- Job: the rearmost cross piece of a driverless mower's chassis. It ties two chassis plates together, backs the hopper's tipping pivots and carries the towing point.
- Datum: the machine's middle; the beam's axis runs across it, 290 mm above the ground.
- Chassis plates, 10 mm thick, are centred 205 mm to each side. Outer pivot plates, 12 mm thick, are centred at 232 mm.
- Towing loop: underneath on the left, held by two M8 screws at 258 and 478 mm. Their heads must not stand above the beam.
- Radar bracket: flat, 20 mm behind the axis.
- Cable clip: one M5 screw from above, 335 mm to the left and 2 mm ahead of the axis.
- Load: 3 kN rearward, 368 mm to the left and 93 mm below the axis.
- Room: the hopper's side panels stand 508 mm from the middle.
- Outdoors, wet grass and road dirt. 20 a year.

The tow pull bends and twists the beam at once, so I want a closed section. A 40 × 40 × 3 square tube in S235 is sawn to 990 mm and drilled, then welded to its plates. Its ends stay 13 mm inside the side panels.

From the load to the face of the chassis plate is 158 mm. Bending is 3,000 × 158 ÷ 4,800 mm³ = 99 MPa. The twist of 279 N m adds about 34 MPa of shear, which S235 takes easily.

Each towing screw goes through a 15 mm hole in the upper wall, and its head bears on the lower wall round a 9 mm hole. The head is then out of the way; whether the 3 mm wall holds its pull is to be tested. Both holes lie on the beam's middle line, where a rearward pull stresses the walls least. The clip's M5 thread is cut in the 3 mm upper wall.

The model, in CadQuery:

```python
"""Tail beam."""

import cadquery as cq

BEAM = (40, 40, 3)
TAIL_BEAM, TAIL_BEAM_HALF = (345, 290), 495
TOW_Y = (-436, -300)
TOW_EAR = 42
M8_WAY = (4.5, 7.5, 5)
TAIL_CLIP_HX = 13.0  # from the bundle's axis to the screw
TAIL_CLIP_AT = (356, -335)


def box_section(width, height, wall, length):
    """Hollow section about the x axis."""
    outer = cq.Workplane("XY").box(length, width, height).edges("|X").fillet(1.5 * wall)
    inner = (
        cq.Workplane("XY")
        .box(length, width - 2 * wall, height - 2 * wall)
        .edges("|X")
        .fillet(0.5 * wall)
    )
    return outer.cut(inner)


TOW_BOLT_Y = (TOW_Y[0] - TOW_EAR, TOW_Y[1] + TOW_EAR)

hole_radius, bore_radius, bore_depth = M8_WAY

result = (
    box_section(*BEAM, 2 * TAIL_BEAM_HALF)
    .faces(">Z")
    .workplane(origin=(0, 0, 0))
    .pushPoints([(y, 0) for y in TOW_BOLT_Y])
    .cboreHole(2 * hole_radius, 2 * bore_radius, bore_depth)
    .faces(">Z")
    .workplane(origin=(0, 0, 0))
    .pushPoints([(TAIL_CLIP_AT[1], TAIL_BEAM[0] - TAIL_CLIP_AT[0] + TAIL_CLIP_HX)])
    .hole(2 * 2.5, 5)
)
```
